A drone motor's spinning magnets need a ring around them that holds them and closes their magnetic circuit. Heights are from the motor's mounting face.

- Fourteen arc magnets, 21 degrees each, lie from height 8 to 23. Their outer faces are at radius 16.87 mm, with 0.03 mm for glue.
- Flux in the air gap, at radius 15.6, is about 1.15 T.
- A cap presses in from above, with a spigot from 23 to 24.5. Its rim, above 24.5, will match the ring's outside.
- Motor leads lie on the mounting face, up to height 2.8, and must stay clear.
- Balancing putty has to find a place inside, below the magnets.
- It spins at up to 14,000 rpm, outdoors.
- Quantity: 6,000 a year.

The ring has to conduct flux, which rules out aluminium, so it is turned from mild steel tube and coated against rust.

The magnets and glue fix the bore at 33.8 mm. The wall is the real choice. Each pole is 5.7 mm wide and sends half its flux each way round: 1.15 T x 5.7 / 2 over a 1.6 mm wall, spread from the magnets' 15 mm to the ring's 18.5 mm, gives about 1.7 T. A 1 mm wall would be asked for 2.7 T, beyond what steel carries. The outside is then 37 mm.

The ring runs from height 6 to 24.5. The top meets the cap's rim, and a chamfer leads the spigot in. The 2 mm skirt below the magnets takes the putty and stays 3.2 mm above the leads.

CAD program (OpenSCAD, mm):

```openscad
// Flux ring.

$fn = 96;

bell_d = 37;
ring_z = [6, 24.5];
ring_wall = 1.6;  // carries the magnets' flux below the steel's knee
ring_bore = bell_d - 2 * ring_wall;
chamfer = 0.3;

low = ring_z[0];
high = ring_z[1];
inner = ring_bore / 2;
outer = bell_d / 2;

rotate_extrude()
    polygon([
        [inner, low],
        [outer - chamfer, low],
        [outer, low + chamfer],
        [outer, high],
        [inner + chamfer, high],
        [inner, high - chamfer]
    ]);
```
